A welding robot's floor track has a sheet cover over each of its two rails. At the track's ends, something must close the stretch between the last cover and the end plate.

Datum: track centre line (y), floor (z), inner face of the end plate (x = 0, counting inward).

- The rail cover ends at x = 71. Its outer face is at y = 310, from z = 214 to 290; it slopes up to z = 303 at y = 187, steps up to 319, runs level to y = 156 and drops to z = 256.
- The cover may sit a few millimetres too far out and must not jam.
- A cover support inside that outline reaches to x = 32.
- The beam fills y = 125 to 227, z = 70 to 248; its outer side should be hidden too.
- A cable tray's wall stands at y = 120.
- The end plate's edge will be cut to follow this part.
- Spatter, dust and knocks; people touch it.
- 240 a year.

The hood has to frame the cover's end without touching it. I bend it from one strip of 3.04 mm mild steel, 66 mm long, cut by laser. Three bends make the whole section, and tumbling takes the sharp edges off.

Its outer face stands at y = 318 and its top at z = 326. Inside the sheet that leaves 5 mm beside the cover and 4 mm above it. A cover that sits too far out slides under the hood instead of butting against it. The 66 mm length leaves a 5 mm gap to a cover in its right place.

The outer leg runs down to z = 80 and hides nearly all of the beam's side. The inner leg stops at z = 258, 10 mm above the beam, and its face at y = 143 stays 23 mm clear of the tray. The section is open below, so it goes over the cover support from above. Its flat end lies on the end plate for welding.

CAD program (build123d, mm):

```python
"""End hood. y and z are the track's; x = 0 is the middle of the hood's length, 33 mm from the end plate's inner face."""

import math
from types import SimpleNamespace as Sizes
from build123d import *

PANEL = 3.04
HOOD = Sizes(length=66, inner=143, lip=195, outer=318, top=326, knee=296, hem=80, sill=258)
WAYS = {"+X": (1, 0, 0), "-X": (-1, 0, 0), "+Y": (0, 1, 0), "-Y": (0, -1, 0), "+Z": (0, 0, 1), "-Z": (0, 0, -1)}


def facing(way, x=0, y=0, z=0):
    """A work plane at a point, looking along one of the axes."""
    return Plane((x, y, z), x_dir=(0, 1, 0) if "X" in way else (1, 0, 0), z_dir=WAYS[way]).location


def outline(points):
    """A face through corners (x, y), or (x, y, radius) where they are rounded."""
    if sum(a[0] * b[1] - a[1] * b[0] for a, b in zip(points, [*points[1:], points[0]])) < 0:
        points = points[::-1]
    turns = []
    for k, point in enumerate(points):
        here, before, after = (Vector(*p[:2]) for p in (point, points[k - 1], points[(k + 1) % len(points)]))
        a, b = (before - here).normalized(), (after - here).normalized()
        radius, half = point[2] if len(point) > 2 else 0, math.radians(a.get_angle(b)) / 2
        run = radius / math.tan(half)
        turns.append((here + a * run, here + (a + b).normalized() * (radius / math.sin(half) - radius), here + b * run) if radius else (here, None, here))
    edges = []
    for (start, middle, end), following in zip(turns, [*turns[1:], turns[0]]):
        edges += [Edge.make_three_point_arc(start, middle, end)] if middle is not None else []
        edges += [Edge.make_line(end, following[0])] if (following[0] - end).length > 1e-6 else []
    return Face(Wire(edges))


def folded(path, t, inside=None):
    """The section of a bent sheet, which lies left of the path. Inside radii are one thickness, rounded up, unless given."""
    points, inside = [Vector(*p) for p in path], inside or math.ceil(t)
    normals = [Vector(0, 0, 1).cross(b - a).normalized() for a, b in zip(points, points[1:])]
    near, far = [], []
    for k, p in enumerate(points):
        a, b = normals[max(k - 1, 0)], normals[min(k, len(normals) - 1)]
        q, turn = p + (a + b) * (t / (1 + a.dot(b))), a.cross(b).Z
        radii = (0, 0) if abs(turn) < 1e-9 else (inside + t, inside) if turn > 0 else (inside, inside + t)
        near.append((p.X, p.Y, radii[0]))
        far.append((q.X, q.Y, radii[1]))
    return near + far[::-1]


def pad(place, points, depth, mode=Mode.ADD, both=False, taper=0):
    """Extrudes an outline from a work plane."""
    extrude(place * outline(points), amount=depth, both=both, taper=taper, mode=mode)


HOOD_PATH = [(HOOD.outer, HOOD.hem), (HOOD.outer, HOOD.knee), (HOOD.lip, HOOD.top), (HOOD.inner, HOOD.top), (HOOD.inner, HOOD.sill)]

with BuildPart() as hood:
    pad(facing("+X", -HOOD.length / 2), folded(HOOD_PATH, PANEL), HOOD.length)

result = hood.part
```
